This plate fixes a swinging support leg to the flat side of a trailer's drawbar. Take the pivot axis and the plate's front face as datum.

- Drawbars are 50, 75 or 100 mm deep. Two M12 U-bolts hold the plate, 92.5 mm to each side of the pivot along the bar, with leg centres of 63, 88 or 113 mm.
- A 44.7 mm boss turns in the plate. The leg's flat carrier slides on the front face, up to 47 mm above and below the axis.
- A disc, 76 mm across and 8 mm thick, turns behind the plate with 0.5 mm of play. It must not touch the drawbar.
- Two 12 mm lock pins, at 37.5 mm across and ±37.5 mm along, enter 8 mm deep and must lock the leg every 90°. Each pushes sideways with 2.6 kN.

The leg tips the plate with 494 N m about a line along its front face. It lives in rain and road salt. We need 20,000 a year.

The disc needs room behind the plate, yet the U-bolts must pull against something flat. So the centre stands forward and four pads lie 12 mm further back. Less the disc and its play, 3.5 mm remains to the drawbar.

Half of the 494 N m twists the plate towards each U-bolt. Across two lock holes 99 mm of width is left, so 8 mm of S355 sees 3 x 247,000 / (99 x 8²) = 117 MPa. At 6 mm it would be 208 MPa, just past yield in shear.

Four holes per row give all three U-bolt widths, since the 88 mm pair takes one hole from each of the others. The outline grows an ear at both ends to hold the outermost hole. Between neighbouring pads only a low rib remains, so both pads reach the flat of a 50 mm bar.

At this volume it is blanked, pressed and then pierced, so forming can't pull the holes out of place. The slopes are 40° with rounded bends. Zinc plating follows.

The model, in FreeCAD:

```python
"""Mounting plate."""

import FreeCAD as App
import Part
from FreeCAD import Vector
from math import radians, tan

PLATE_T = 8
PLATE_W, PLATE_L, PLATE_CORNER, PLATE_CORNER_R = 125, 212, 13, 8
MOUNT_HOLE, MOUNT_ROWS, MOUNT_PITCHES, MOUNT_OFFSET = 14, 185, (63, 113), -11.5
EAR_TIP, EAR_TIP_Y, EAR_TOP, EAR_ROOT_Y = -89, 90, -73, 60
PAD_DEPTH, PAD_SLOPE, PAD_X, PAD_Y, PAD_R, PAD_BEND_R = 12, 40, 12.5, 76, 24, 7
SPINE_R = 16  # the low rib between two pads lets both lie on the flat of a 50 mm drawbar
PIVOT_HOLE = 45
LOCK_AT = 37.5
LOCK_HOLE = 13
LOCK_PLACES = [(x, y) for x in (-LOCK_AT, LOCK_AT) for y in (-LOCK_AT, LOCK_AT)]
MOUNT_PLACES = [(MOUNT_OFFSET + s * p / 2, t * MOUNT_ROWS / 2) for p in MOUNT_PITCHES for s in (-1, 1) for t in (-1, 1)]


def plate_form(under):
    """All that lies behind the surface that runs so far under the plate's front face."""
    grow, size = under * tan(radians(PAD_SLOPE / 2)), 200
    floor, top = -under - PAD_DEPTH, PAD_DEPTH - under

    def inner_edges(shape, z):
        reach = 0.9 * size
        found = []
        for edge in shape.Edges:
            c = edge.CenterOfMass
            if abs(c.x - MOUNT_OFFSET) < reach and abs(c.y) < reach and abs(c.z - z) < 0.01:
                found.append(edge)
        return found

    def pocket(s, t):
        x, y = MOUNT_OFFSET + s * (PAD_X + PAD_R), t * (PAD_Y + PAD_R)
        r_floor = PAD_R + grow
        r_top = r_floor + (top - floor) * tan(radians(90 - PAD_SLOPE))
        centre, axis = Vector(x, y, floor), Vector(0, 0, s * t)
        profile = Part.Face(Part.makePolygon([
            centre,
            Vector(x - s * r_floor, y, floor),
            Vector(x - s * r_top, y, top),
            Vector(x, y, top),
            centre,
        ]))
        side = profile.extrude(Vector(0, t * size, 0))
        corner = profile.revolve(centre, axis, 90)
        end = profile.rotated(centre, axis, 90).extrude(Vector(s * size, 0, 0))
        middle = Part.makeBox(
            size, size, top - floor, Vector(min(x, x + s * size), min(y, y + t * size), floor)
        )
        return middle.multiFuse([side, corner, end]).removeSplitter()

    form = Part.makeBox(
        2 * size, 2 * size, 5 * PAD_DEPTH, Vector(MOUNT_OFFSET - size, -size, top - 5 * PAD_DEPTH)
    )
    for s in (-1, 1):
        for t in (-1, 1):
            form = form.cut(pocket(s, t))

    spines = []
    for edge in form.Edges:
        c = edge.CenterOfMass
        if abs(c.x - MOUNT_OFFSET) < 0.01 and abs(c.y) < size - 0.01 and floor < c.z < top - 0.01:
            spines.append(edge)
    form = form.makeFillet(SPINE_R - under, spines)
    form = form.makeFillet(PAD_BEND_R + under, inner_edges(form, floor))

    above = Part.makeBox(
        3 * size, 3 * size, 5 * PAD_DEPTH, Vector(MOUNT_OFFSET - 1.5 * size, -1.5 * size, -under)
    )
    form = form.cut(above)
    return form.makeFillet(PAD_BEND_R + PLATE_T - under, inner_edges(form, -under))


def plate_outline():
    half, end = PLATE_W / 2, PLATE_L / 2
    upper = [(half, end - PLATE_CORNER), (half - PLATE_CORNER, end), (EAR_TOP, end), (EAR_TIP, EAR_TIP_Y), (-half, EAR_ROOT_Y)]
    points = [Vector(x, y, 0) for x, y in upper + [(x, -y) for x, y in reversed(upper)]]
    return Part.Face(Part.makePolygon(points + points[:1]))


front, back, outline = plate_form(0), plate_form(PLATE_T), plate_outline()
depth = PAD_DEPTH + 2 * PLATE_T
plate = outline.extrude(Vector(0, 0, -depth))
plate = plate.makeFillet(PLATE_CORNER_R, [e for e in plate.Edges if e.BoundBox.ZLength > depth / 2])
plate = plate.common(front).cut(back)
for d, places in ((MOUNT_HOLE, MOUNT_PLACES), (LOCK_HOLE, LOCK_PLACES), (PIVOT_HOLE, [(0, 0)])):
    for x, y in places:
        plate = plate.cut(Part.makeCylinder(d / 2, 2 * depth, Vector(x, y, -depth)))

result = plate
Part.show(result)
```
